A mobile robot's chassis needs a roof that carries 55 kg of cabinet, arm and load and a sideways moment of 83 N m. Measured from the chassis centre (x left, y rearward, mm), it rests on M5 nuts at x ±112, y ±80 and ±240, and at x 0 and ±70, y −107; the cabinet's flat base lies on its front half and is held by M6 screws at (±60, −55), (±150, −125) and (±135, −270), cover brackets hang below on M4 screws at (±197, ±50) and (±50, ±290), and a scanner stands on top, screwed from below with M4 at x ±30, y 235 and 275. Cables rise through 40 mm at (0, −70) and 14 mm at (82, 255), fuses and plugs from y 47 to 185 must be reachable under a lid with M4 screws at x ±91, y 61 and 185, and the surrounding covers leave 449 × 642 mm with bowed sides; 60 are needed a year.

Everything here is a hole pattern in one plane, so I take flat 6061-T6 plate, laser-cut, with the screw holes drilled in a jig. At 8 mm thick it gives an M6 thread 8 mm of engagement, and the cabinet, brackets and lid can be screwed straight into it without nuts.

The sideways moment loads the outermost cabinet screws most: 83 × 0.15 / 0.0886 m² = 140 N each, which is little for M6.

The screws into walls and cross-wall are countersunk, because the cabinet's base lies flat over the front ones. The access opening is 164 × 158 mm with 8 mm corners, centred at y 123. That leaves 9 mm from its sides to the lid's screw centres.

The outline follows the covers' bowed shape at 440 × 640 mm, which keeps it about 1 mm clear at the ends and more at the middle of the sides.

The model, in OpenSCAD:

```openscad
// Top plate.

$fn = 96;

eps = 0.01;

CLEAR = [[2.5, 2.9], [3, 3.4], [4, 4.5], [5, 5.5], [6, 6.6]];  // ISO 273 medium
HALF_W = 248;
HALF_L = 348;
SIDE_R = 1500;
END_R = 420;
CORNER_R = 120;
CATCH_X = 212;
CATCH_Y = 305;
CATCH_PITCH = 100;
PLATE_T = 8;
PLATE_INSET = 28;
WALL_X = 94;
WALL_SCREW_X = WALL_X + 18;
WALL_HEAD_Y = [-240, -80, 80, 240];
BULKHEAD_SCREW_X = [-70, 0, 70];
HATCH_Y = 123;
HATCH_OPENING = [164, 158];
HATCH_PITCH = [182, 124];
BATTERY = [180, 370, 170];
BATTERY_Y = 95;
RISER = [0, -70];  // the harness rises here into the cabinet
RISER_D = 40;
REAR_SCANNER_Y = 255;
REAR_SCANNER_PITCH = [60, 40];
REAR_SCANNER_PORT = 82;
FLOOR_PORT_D = 14;

function grid(pitch, at = [0, 0]) =
    [for (i = [-1, 1], j = [-1, 1]) at + [i * pitch[0] / 2, j * pitch[1] / 2]];

function both(spots) = [for (p = spots, s = [1, -1]) [s * p[0], p[1]]];

ADAPTER_SCREWS = both([[60, -55], [150, -125], [135, -270]]);
CATCH_INSET = 15;
CATCH_TAPS = concat(
    grid([2 * (CATCH_X - CATCH_INSET), CATCH_PITCH]),
    grid([CATCH_PITCH, 2 * (CATCH_Y - CATCH_INSET)])
);
WALL_HEADS = both([for (y = WALL_HEAD_Y) [WALL_SCREW_X, y]]);
REAR_SCANNER_SCREWS = grid(REAR_SCANNER_PITCH, [0, REAR_SCANNER_Y]);
BULKHEAD_Y = BATTERY_Y - BATTERY[1] / 2;
BULKHEAD_SCREWS = [for (x = BULKHEAD_SCREW_X) [x, BULKHEAD_Y - 17]];
HATCH_SCREWS = grid(HATCH_PITCH, [0, HATCH_Y]);

// Holes through the plate, with a 90 degree countersink of diameter sink.
module holes(spots, d, sink = 0) {
    for (p = spots) translate(p) {
        translate([0, 0, -eps])
            cylinder(d = d, h = PLATE_T + 2 * eps);
        if (sink > 0)
            translate([0, 0, PLATE_T - (sink - d) / 2])
                cylinder(r1 = d / 2, r2 = sink / 2 + eps, h = (sink - d) / 2 + eps);
    }
}

// Clearance holes for ISO 10642 screws.
module sunk(spots, m) {
    holes(spots, lookup(m, CLEAR), 2.24 * m);
}

module rounded(size, r) {
    offset(r = r)
        square([size[0] - 2 * r, size[1] - 2 * r], center = true);
}

// The base seen from above, at its widest line less the inset: two side arcs, two end arcs and four corners.
module plan(inset) {
    offset(r = CORNER_R - inset, $fn = 720)
        intersection() {
            translate([HALF_W - SIDE_R, 0]) circle(SIDE_R - CORNER_R, $fn = 1440);
            translate([SIDE_R - HALF_W, 0]) circle(SIDE_R - CORNER_R, $fn = 1440);
            translate([0, HALF_L - END_R]) circle(END_R - CORNER_R, $fn = 720);
            translate([0, END_R - HALF_L]) circle(END_R - CORNER_R, $fn = 720);
        }
}

difference() {
    linear_extrude(PLATE_T) plan(PLATE_INSET);
    holes([RISER], RISER_D);
    translate([0, HATCH_Y, -eps])
        linear_extrude(PLATE_T + 2 * eps) rounded(HATCH_OPENING, 8);
    holes(HATCH_SCREWS, 4);
    holes(REAR_SCANNER_SCREWS, lookup(4, CLEAR));
    holes([[REAR_SCANNER_PORT, REAR_SCANNER_Y]], FLOOR_PORT_D);
    sunk(concat(WALL_HEADS, BULKHEAD_SCREWS), 5);
    holes(ADAPTER_SCREWS, 6);
    holes(CATCH_TAPS, 4);
}
```
